A camera of about 10 g tilts between two ears of a gimbal yoke, with a motor on one side and a ball bearing on the other. This part joins the bearing to its ear and lets the camera's leads out along the tilt axis. The ear is 1 mm sheet with a 5.05 mm hole, its outer face 13.6 mm from the camera's centre. The bearing, 5 x 8 x 2.5 mm, lies between 7.7 and 10.2 mm from that centre. Leads are threaded through with their plugs on, each plug 2.4 x 1.2 mm end on. It goes in after the camera, from outside the ear, and 3 mm is free there under a cover. One per aircraft, 60,000 a year.

Load is no issue: even at 3 g the camera weighs 0.3 N. Fit and bore decide. The outside must suit a 5 mm bearing, and the bore must pass a plug whose diagonal is 2.7 mm. A barrel of 4.99 mm with a 3.6 mm bore does both and leaves a 0.7 mm wall.

A wall that thin, true to a bearing fit, is a turning job. Free-cutting brass is faced, turned, drilled and parted off in one chucking, so bore and barrel are concentric. Tumbling then takes off the burrs that would cut the leads.

The barrel is 5.9 mm long, from the ear's outer face to the bearing's inner end. A flange of 6.4 x 0.6 mm stops against the ear and sets the depth. A 0.2 mm chamfer leads the pin through ear and bearing, and glue holds it in both.

The part in FreeCAD (millimetres):

```python
"""Pitch pin. Hollow, for the camera's wires.

z = 0 is the ear's outer face, 13.6 from the camera's centre; the barrel points up, toward that centre.
"""

import FreeCAD as App
import Part
from FreeCAD import Vector

SHEET = 1
EAR_Y = 12.6
PITCH_BEARING, PITCH_BEARING_Y, PITCH_PIN_BORE, PITCH_PIN_FLANGE = (5, 8, 2.5), 7.7, 3.6, (6.4, 0.6)  # MR85ZZ
PITCH_PIN_L = EAR_Y + SHEET - PITCH_BEARING_Y

flange = Part.makeCylinder(PITCH_PIN_FLANGE[0] / 2, PITCH_PIN_FLANGE[1], Vector(0, 0, -PITCH_PIN_FLANGE[1]))
barrel = Part.makeCylinder(PITCH_BEARING[0] / 2 - 0.005, PITCH_PIN_L)
barrel = barrel.makeChamfer(0.2, [e for e in barrel.Edges if abs(e.CenterOfMass.z - PITCH_PIN_L) < 1e-4])
bore = Part.makeCylinder(PITCH_PIN_BORE / 2, 20, Vector(0, 0, -10))
pin = flange.fuse(barrel).removeSplitter().cut(bore)

result = pin
Part.show(result)
```
